- The seat on which a latch's cam lever rolls, on top of a shaker's sheet-metal lid.
- Datum: the latch's axis, on the lid's top face.
- A rubber bush comes up through the lid. Its neck is 15.4 mm across and 5 mm high, and the cup must grip it, with no other fixing.
- A 5 mm draw bolt passes up through the middle and moves by 5.5 mm.
- The cam is 13 mm wide with an 8 mm slot, so it bears on two narrow cheeks. It presses with 160 N and slides as it turns.
- With the lever shut, its heel hangs 6.5 mm below the cam's face, 9.4 mm from the axis, or 9.7 mm in the middle, where the slot cuts into it. It must not touch the lid.
- Water, detergent and 70% ethanol reach it.
- Four latches a machine: 8,000 a year.

The cam's load must reach the lid without crushing the rubber, so the part is an upturned cup that stands over the bush. Its rim rests on the sheet and carries the 160 N on about 73 mm², only 2.2 MPa.

The outside is 18 mm across, which leaves 0.7 mm to the middle of the lever's heel and gives the heel something to stop against. The cup is 7.5 mm high, so the heel ends 1 mm above the lid.

The top is 2.5 mm thick and flat under the cam's two cheeks. A hole of 5.3 mm lets the bolt slide. Inside, the bore narrows from 15.2 to 15 mm over its 5 mm of depth. The 15.4 mm neck is squeezed into it and holds the cup in place when the latch is open.

Glass-filled nylon is stiff enough for the top. The shape is round with an open underside, so it comes out of a simple mould without slides, and the slight taper inside and out serves as draft.

CAD program (CadQuery, mm):

```python
"""Latch cup."""

import cadquery as cq

BUSH_D = 15
CUP_H = 7.5
CUP_TOP = 2.5

r, deep = 9, CUP_H - CUP_TOP

# (radius, height) corners, revolved about z
cup = (
    cq.Workplane("XZ")
    .polyline([
        (BUSH_D / 2 + 0.1, 0),
        (r, 0),
        (r - 0.1, CUP_H),
        (2.65, CUP_H),
        (2.7, deep),
        (BUSH_D / 2, deep),
    ])
    .close()
    .revolve(360, (0, 0), (0, 1))
    .faces(">Z")
    .edges(cq.selectors.RadiusNthSelector(-1))
    .fillet(0.5)
)

result = cup
```
